This part joins a steered wheel to its suspension; a mobile robot's base uses 400 a year. From the steering axis, x outward: below it hangs a slewing bearing, 165 mm outside, with eight M6 screws on 147 mm, the first on x. The bearing's inner ring, 120 mm across, turns, and its screw heads stand 8 mm above the bearing. Guide poles with 25 mm ends stand at y ±112, each inside a 62 mm spring. A steering motor stands on top at (−88.4, −88.4): 60 mm pilot, four M6 on 100 mm, in line with x and y, and a 55 mm pinion that hangs below. Everything is raised through an opening from x −158 to 117 and y −158 to 146, with 40 mm corners. The wheel pushes up with 5.2 kN, and its drive pushes with up to 1.75 kN along the ground, 236 mm below the plate. Road dirt and water reach it.

All the neighbours bolt to two parallel faces, so a flat plate is enough: S355, 16 mm, laser-cut, with threads and pole seats finished in a jig. A rolled face isn't flat enough for a slewing bearing, so the bearing's seat is skimmed flat within 0.05 mm. All but seats and threads is painted against dirt and water.

The outline is a belt round what it carries: 92 mm radius round the bearing, 32 mm round each spring and 62 mm round the motor. It passes the opening with 2 mm to spare at its tightest. The 124 mm hole in the middle clears the turning ring and its screw heads. The motor's hole is 60.3 mm, so the 55 mm pinion drops through it.

The narrowest section lies across the middle, with at least 60 mm of plate left, counting both sides of the hole. Half the wheel's load acts at the pole, and the bearing's half ring answers about 47 mm out: 2600 × 65 = 170 N m. On 60 × 16²/6 = 2560 mm³ that is 66 MPa. The push along the ground adds 1750 × 0.236 = 413 N m, of which each pole takes half, 207 N m. Even if both moments peaked at this section, their 377 N m would give 147 MPa, under half of the 355 MPa at which S355 yields.

CAD program (CadQuery, mm):

```python
"""Module plate. ."""

import math
import cadquery as cq


def circle_of(pcd, count, start=0):
    return [(pcd / 2 * math.cos(a), pcd / 2 * math.sin(a)) for a in (math.radians(start + 360 * k / count) for k in range(count))]


LARGE_BEARING = dict(bore=80, split=120, outside=165, width=22, inner_pcd=97, inner_bolt=8, inner_count=8, outer_pcd=147, outer_bolt=6, outer_angles=range(0, 360, 45))
STEER_MODULE = 2.5
STEER_TEETH = 80
STEER_PINION_TEETH = 20
STEER_CENTRES = STEER_MODULE * (STEER_TEETH + STEER_PINION_TEETH) / 2
STEER_AT, STEER_MOTOR_HOLES = circle_of(2 * STEER_CENTRES, 1, 225)[0], circle_of(100, 4, 45 + 45)
MODULE_PLATE = 16
POLES = [(0, -112), (0, 112)]
POLE_SPIGOT = 25
SPRING_D = 62


def belt(circles, plane="XY"):
    """The outline that a belt follows when it runs anticlockwise round circles (x, y, radius); a negative radius is a hollow."""
    following = [*circles[1:], circles[0]]
    ways = [math.atan2(b[1] - a[1], b[0] - a[0]) + math.asin((a[2] - b[2]) / math.dist(a[:2], b[:2])) for a, b in zip(circles, following)]
    touch = lambda c, way: (c[0] + c[2] * math.sin(way), c[1] - c[2] * math.cos(way))
    path = cq.Workplane(plane).moveTo(*touch(circles[0], ways[-1]))
    for circle, after, arrive, leave in zip(circles, following, [ways[-1], *ways], ways):
        sweep = (leave - arrive) % math.tau - (math.tau if circle[2] < 0 else 0)
        path = path.threePointArc(touch(circle, arrive + sweep / 2), touch(circle, leave)).lineTo(*touch(after, leave))
    return path.close()


def outer_circle(bearing):
    return [circle_of(bearing["outer_pcd"], 1, angle)[0] for angle in bearing["outer_angles"]]


edge = belt([(*POLES[0], SPRING_D / 2 + 1), (0, 0, 92), (*POLES[1], SPRING_D / 2 + 1), (-5, 5, 92), (*STEER_AT, 62)])
motor = [(STEER_AT[0] + x, STEER_AT[1] + y) for x, y in STEER_MOTOR_HOLES]

result = (
    edge.extrude(MODULE_PLATE)
    .faces(">Z")
    .workplane(origin=(0, 0, MODULE_PLATE))
    .tag("top")
    .pushPoints([(0, 0)])
    .hole(124)
    .workplaneFromTagged("top")
    .pushPoints(POLES)
    .hole(POLE_SPIGOT)
    .workplaneFromTagged("top")
    .pushPoints([STEER_AT])
    .hole(60.3)
    .workplaneFromTagged("top")
    .pushPoints(motor + outer_circle(LARGE_BEARING))
    .hole(6)
)
```
